At the far end of a simulator's floor axis the drive belt turns back round an idler pulley. This shaft carries the idler and is pulled outward to tension the belt. It does not turn.

Measured from the pulley's mid-plane:
- the idler's fixed sleeve has a 25 mm bore and ends at ±28.8 mm; its bearings load the shaft within ±12 mm;
- the housing has a slot 25.2 mm wide on each side, from 29 to 49 mm, in which the shaft slides up to 16 mm;
- two M10 screws, square to the shaft at ±39 mm, come from the outer end of the housing and draw the shaft toward their heads.

The two belt strands pull with 13 kN at rest and up to 19.3 kN. Thirty are needed a year.

The screws are the shaft's only supports along the pull, so it works as a beam on two points 78 mm apart. Each takes 9.65 kN. With the load centred 6 mm from the middle on each side, the moment is 9.65 × 33 = 318 N m, or 207 MPa in a solid 25 mm bar. 42CrMo4 carries that with a good margin; mild steel would be near its yield.

I turn a plain bar 97 mm long, which leaves 0.5 mm at each end of the slots, with 1 mm chamfers to help it through the sleeve. Two M10 threads go right across it at ±39 mm. They weaken the section, but the bending moment there has fallen almost to nothing. Threading the shaft itself saves separate nuts, which would use up travel in the slots. It needs no bearing seat, and is oiled against rust.

The part in CadQuery (millimetres):

```python
"""Return shaft."""

import cadquery as cq

END_DEEP = 29
TAKE_UP_DEEP = 20
DRAW_Z = END_DEEP + 10
SHAFT_D = 25

shaft = (
    cq.Workplane("XY")
    .circle(SHAFT_D / 2)
    .extrude(END_DEEP + TAKE_UP_DEEP - 0.5, both=True)
    .edges("%CIRCLE")
    .chamfer(1)
)

draw_holes = (
    cq.Workplane("YZ")
    .pushPoints([(0, DRAW_Z), (0, -DRAW_Z)])
    .circle(10 / 2)
    .extrude(SHAFT_D, both=True)
)

result = shaft.cut(draw_holes)
```
